Each leg of a robot slides sideways on two guides while the wheels roll. This is the lower one, 160 a year.

Positions along it, from the machine's centre, at the narrowest track:
- Fixed on the frame from 236 to 448: two dry bushes, bore 70 and 40 long, one near each end, with wipers.
- Fixed in the leg from 448 to 574: a sleeve, bore 70.
- Between that sleeve and a cap on the leg is a space 80 across, from 574 to 582. The cap should hold the guide endways.
- The leg, its sleeve and this part move out by 150.
- A motor hangs into the space up to 25 from the centre.
- Bending at the frame's outer end: 0.97 kN m at full travel.
- It gets dust and splashes, and no grease.

At full travel both bushes must still be filled. With its inner end at 66, the guide ends at 216 when the leg is out, 20 past the fixed part's inner end. At the narrowest track it keeps 41 from the motor.

A tube 69.8 across with a 60 bore carries the bending at 64 N/mm², well inside what C45 takes, and weighs about a quarter of a solid bar. The 0.2 of play lets it slide dry.

A collar, 78 across and 7.5 thick, seats on the leg's sleeve. The cap's space is 8 long, so the guide is held endways with 0.5 to spare and needs no screws of its own.

It is turned between chuck and centre, then ground and hard chromed: dry bushes and wipers want a hard, smooth surface that doesn't rust. The inner end has a 1.5 chamfer to lead it past the wipers.

The part in build123d (millimetres):

```python
"""Lower guide tube."""

from functools import cache
from build123d import *

MID_GUIDE = (70, 60)
GUIDE_END, GUIDE_COLLAR, GUIDE_PLAY = 66, 7.5, 0.2
SLEEVE_L = 126
STOP_L = 20
DOG_SCREW = (10, 25)
PEG_R = 44
PEG_OUT = 4
FRAME_X = 448
X = Vector(1, 0, 0)
Z = Vector(0, 0, 1)
BASE = (Align.CENTER, Align.CENTER, Align.MIN)
CUT = Mode.SUBTRACT


def rods(points, way, d, length, mode=Mode.ADD):
    with Locations(*[Plane(Vector(p), z_dir=way) for p in points]):
        Cylinder(d / 2, length, align=BASE, mode=mode)


def holes(points, way, d, depth):
    rods(points, way, d, depth, CUT)


def blind_hole(point, way, d, depth):
    """It ends in the drill's point."""
    holes([point], way, d, depth)
    with Locations(Plane(Vector(point) + way * depth, z_dir=way)):
        Cone(d / 2, 0, 0.3 * d, align=BASE, mode=CUT)


def half_section(*corners):
    """What is revolved about z: corners are (diameter, z) or (diameter, z, chamfer)."""
    with BuildSketch(Plane.XZ) as section:
        Polygon(*[(c[0] / 2, c[1]) for c in corners], align=None)
        for d, z, size in (c for c in corners if len(c) == 3):
            chamfer(section.vertices().sort_by_distance((d / 2, z, 0))[0], size)
    return section.sketch


def guide_tube(guide, driven):
    """Its inner end is at z = 0; the collar lies between the leg's sleeve and the cap."""
    d, bore, collar = guide[0] - GUIDE_PLAY, guide[1], FRAME_X + SLEEVE_L - GUIDE_END
    with BuildPart() as part:
        revolve(half_section((bore, 0), (d, 0, 1.5), (d, collar), (guide[0] + 8, collar), (guide[0] + 8, collar + GUIDE_COLLAR, 0.5), (bore, collar + GUIDE_COLLAR)), Axis.Z)
        if driven:
            holes([(-d / 2, 0, STOP_L / 2)], X, DOG_SCREW[0] + 0.2, d)
            blind_hole((0, PEG_R, collar + GUIDE_COLLAR), -Z, 5.5, PEG_OUT + 0.5)
    return part.part


@cache
def make_lower_guide_tube():
    return guide_tube(MID_GUIDE, False)


result = make_lower_guide_tube()
```
